A battery is strapped on top of a quadcopter's front deck and must not slide in flips or hard stops. Design the layer between them. Datum: craft centre, y to the rear, in mm.

- The deck is flat, with its edges at x ±16.8.
- It ends at y 25.5, and only a tongue, 10 wide and rounded by 2 at its root, runs on to y 33.5. The rear deck begins 0.2 behind that edge and comes off alone, so the pad must not reach over it.
- The strap is 20 wide and bends round those edges at y 0.
- Screw heads stand on the deck at (±13.5, −29.5), 5.7 across and 1.65 high, and at (0, 29.5), 6 across and 0.8 high. The battery must not rest on them.
- The deck has two three-cornered openings with corners at (0, ±9.5), (4.3, ±20.5) and (−4.3, ±20.5), rounded by 1.2. They stay open.
- Battery and action camera together weigh 300 g.
- It will meet wet grass, dirt and sun. 1,500 a year.

Grip, and weather outdoors, point to EPDM. A flat pad of 2 mm sheet, ribbed and cut by laser, needs no mould, and it is glued to the deck.

The outline is shaped like a bow tie. Its four wings reach almost to the deck's edges near y ±18, which gives the battery a broad footing. Between y −12 and 12 the pad narrows to 23 mm, so no rubber lies at the edges where the strap bends round. The ends stop at y ±26.3, which clears the rear middle screw head by 0.2 mm.

The top is grooved at 50° to the craft's x axis. The grooves are 0.6 mm wide, 0.3 mm deep and 2 mm apart. They leave ribs of 1.4 mm, with channels where water and dust can go. A slanting rib resists sliding both forward and sideways. The deck's two openings are repeated in the pad.

The part in build123d (millimetres):

```python
"""Battery pad."""

from build123d import *

SIDES = (-1, 1)
CORNER_R = 2
DECK_EYE = [(0, 9.5), (4.3, 20.5), (-4.3, 20.5)]
EYE_R = 1.2
PAD_T, GROOVE_W, GROOVE_DEPTH, GROOVE_PITCH, GROOVE_ANGLE, GROOVES = 2, 0.6, 0.3, 2, 50, 31
MAIN_PAD = [(11.5, 12), (17.3, 18.5, 1), (7, 25.3), (2, 26.3)]


def outline(corners, radius=0, plane=Plane.XY):
    """A polygon with rounded corners; a corner's third number is its own radius."""
    turning = sum(a[0] * b[1] - a[1] * b[0] for a, b in zip(corners, [*corners[1:], corners[0]]))
    with BuildSketch(plane) as shape:
        Polygon(*[c[:2] for c in corners[::1 if turning > 0 else -1]], align=None)
        for x, y, *own in corners:
            if r := own[0] if own else radius:
                fillet(shape.vertices().sort_by_distance((x, y, 0))[0], r)
    return shape.sketch


def across_x(half):
    """The corners of one half, and back along their mirror image in x."""
    return [*half, *[(-c[0], *c[1:]) for c in reversed(half) if c[0]]]


def across_y(half):
    return [*half, *[(c[0], -c[1], *c[2:]) for c in reversed(half) if c[1]]]


def eyes():
    """Two three-cornered openings, point to point."""
    return [outline([(x, side * y) for x, y in DECK_EYE], EYE_R).face() for side in SIDES]


def level(z):
    return Plane.XY.offset(z)


def grooves(y):
    with BuildSketch(level(PAD_T)) as lines:
        with Locations(Location((0, y), GROOVE_ANGLE)):
            with GridLocations(0, GROOVE_PITCH, 1, GROOVES):
                Rectangle(80, GROOVE_W)
    return lines.sketch


with BuildPart() as pad:
    extrude(outline(across_x(across_y(MAIN_PAD[::-1])), CORNER_R), PAD_T)
    extrude(eyes(), PAD_T, mode=Mode.SUBTRACT)
    extrude(grooves(0), -GROOVE_DEPTH, mode=Mode.SUBTRACT)

result = pad.part
```
